Fitters open an insulated electrical enclosure by hand with a large cross-head screwdriver set to 2.5 N·m. Design the screw; 24,000 a year. It must not conduct, and must stay in the cover when undone.

Heights from the wall: the cover's cup is 20.2 mm wide, with its floor at 155 mm and the cover's front at 179 mm. The floor is 4 mm thick, with a hole threaded 14 x 3 mm, core 12.2 mm. Behind it a 16 mm bore runs to 128 mm. There the box's post starts with a 17.5 mm funnel, then the same thread from 125 down to 101 mm, and a 12.2 mm clear bore beyond.

A sealing wire enters through a slot in the cup's side at 168 mm and must be able to pass through the head. Temperatures run from -25 to 40 °C; glow wire 960 °C.

Glass-filled, flame-retardant polyamide insulates and takes the torque. The mould splits along the screw's axis, which releases the coarse thread without unscrewing.

The head is 19 mm across, for 0.6 mm of float a side, and 24 mm long, so it ends level with the cover. The shank is 51 mm long. Its last 21 mm is threaded and fills the post from 125 to 104 mm; seven turns free it.

Between head and thread the neck is 10.8 mm. It runs free in the cover's 12.2 mm threaded hole, while the 14 mm thread behind cannot slip back out.

A bore of 7 mm from the tip and a cross recess 21 mm deep keep the walls thin enough to mould; flats on the head do the same. At 2.5 N·m the hollow neck sees about 12 MPa in shear. A 5 mm eye, 13 mm above the head's underside, lets the wire through into the recess.

CAD program (FreeCAD, mm):

```python
"""Cover screw. Z = 0 is the head's underside, 155 mm from the wall; Z points away from the wall."""

import math

import FreeCAD as App
import Part
from FreeCAD import Vector

DRAFT = 0.5
SMALL_DRAFT = 1.5  # on short walls
DEPTH = 179
THREAD_D = 14
THREAD_L = 21
THREAD_TOP = 125
HEAD_D = 19
HEAD_L = 24
HEAD_R = 0.5
NECK_D, TIP_D, LEAD_IN = 10.8, 10, 2
CROSS_L, CROSS_W, CROSS_EYE, CROSS_DEEP = 14, 3.8, 7, 21
WAIST, WAIST_FROM, WAIST_TO = 14.6, 3, 19  # flats keep the head's walls thin
WIRE_HOLE = 5
WIRE_HOLE_Z = 13
SHANK_BORE = 7
HEAD_SEAT = DEPTH - HEAD_L
SHANK_L = HEAD_SEAT - THREAD_TOP + THREAD_L

X_AXIS = Vector(1, 0, 0)
Z_AXIS = Vector(0, 0, 1)


def level(z):
    return Vector(0, 0, z)


def inset(amount, angle=DRAFT):
    return amount * math.tan(math.radians(angle))


def drafted(length, width, amount, angle=DRAFT):
    """Extrudes a rectangle down with draft: it narrows away from its plane."""
    x, z, d = length / 2, width / 2, inset(amount, angle)
    wedge = Part.makeWedge(-x, 0, -z, -z + d, -x + d, x, amount, z, z - d, x - d)
    return wedge.rotated(Vector(), X_AXIS, -90)


def cross_recess():
    bar = drafted(CROSS_L, CROSS_W, CROSS_DEEP, SMALL_DRAFT)
    eye = drafted(CROSS_EYE, CROSS_EYE, CROSS_DEEP, SMALL_DRAFT)
    bars = [bar.rotated(Vector(), Z_AXIS, turn) for turn in (45, -45)]
    return eye.multiFuse(bars).removeSplitter().translated(level(HEAD_L))


def waist_cut():
    half = WAIST / 2
    side = half - inset(half, SMALL_DRAFT)
    points = [(0, -half), (half, -side), (half, side), (0, half), (-half, side), (-half, -side), (0, -half)]
    outline = Part.makePolygon([Vector(x, y, WAIST_FROM) for x, y in points])
    core = Part.Face(outline).extrude(level(WAIST_TO - WAIST_FROM))
    return Part.makeCylinder(HEAD_D, WAIST_TO - WAIST_FROM, level(WAIST_FROM)).cut(core)


head = Part.makeCylinder(HEAD_D / 2, HEAD_L)
rim = [e for e in head.Edges if e.BoundBox.ZMin > HEAD_L - 0.01]
head = head.makeFillet(HEAD_R, rim)

tip = Part.makeCone(TIP_D / 2, THREAD_D / 2, LEAD_IN, level(-SHANK_L))
thread = Part.makeCylinder(THREAD_D / 2, THREAD_L - LEAD_IN, level(LEAD_IN - SHANK_L))
runout = Part.makeCone(THREAD_D / 2, NECK_D / 2, LEAD_IN, level(THREAD_L - SHANK_L))
neck = Part.makeCylinder(NECK_D / 2, SHANK_L - THREAD_L - LEAD_IN, level(THREAD_L + LEAD_IN - SHANK_L))
screw = head.multiFuse([neck, runout, thread, tip]).removeSplitter()

screw = screw.cut(waist_cut())
screw = screw.cut(cross_recess())

bore = Part.makeCone(SHANK_BORE / 2, SHANK_BORE / 2 - inset(SHANK_L), SHANK_L, level(-SHANK_L))
screw = screw.cut(bore)

# eye for the sealing wire
wire_hole = Part.makeCylinder(WIRE_HOLE / 2, 2 * HEAD_D, Vector(-HEAD_D, 0, WIRE_HOLE_Z), X_AXIS)
screw = screw.cut(wire_hole)

result = screw.removeSplitter()
Part.show(result)
```
